Two ball bearings on a 15 mm motor shaft stand 15 mm apart, face to face, and a screw at the shaft's end clamps their inner rings with up to 4 kN; this part carries that force from one ring to the other. The inner rings measure 19.2 mm outside and the fixed outer rings begin at 19.7 mm. Around it is a fixed 25 mm bore, and in the last 1.5 mm before the upper bearing lies a wave spring with a 23 mm bore. It turns with the shaft at 3,600 rpm, and is already in place, out of sight, when the shaft, whose end has a 0.8 mm chamfer, is pushed through from above. Yearly need: 400.

Without this part the clamp force would go through the balls. It is 15 mm long, and its ends are 19 mm across, so they touch the inner rings only. With a 15.5 mm bore each end has 95 mm² of face, and 4 kN gives 42 MPa, which 6061-T6 bears easily.

A plain tube could drop sideways in the 25 mm housing, and the shaft would then catch on its edge. A 24 mm collar in the middle keeps it within 0.5 mm of centre and still runs clear. The collar tapers at both ends; where the wave spring begins, the spacer is down to 20 mm.

It is all round, so it is turned, drilled and parted off from bar, then faced to length on the collar. It is anodised.

CAD program (CadQuery, mm):

```python
"""Bearing spacer. Takes the retainer screw's force past the balls. Its collar centres it for the shaft."""

import cadquery as cq

BEARING = (15, 28, 7)  # 6902, sealed, clearance C3
BEARING_Z = (51, 73)
SPACER_BORE, SPACER_END, SPACER_COLLAR = 15.5, 19, 24

SPACER_L = BEARING_Z[1] - BEARING_Z[0] - BEARING[2]
BEARING_SPACER = (
    (SPACER_END, 0),
    (SPACER_END, 1),
    (SPACER_COLLAR, 3.5),
    (SPACER_COLLAR, SPACER_L - 3.5),
    (SPACER_END, SPACER_L - 1),
    (SPACER_END, SPACER_L),
    (SPACER_BORE, SPACER_L),
    (SPACER_BORE, 0),
)  # (diameter, z)

result = (
    cq.Workplane("XZ")
    .polyline([(d / 2, z) for d, z in BEARING_SPACER])
    .close()
    .revolve(360, (0, 0, 0), (0, 1, 0))
)
```
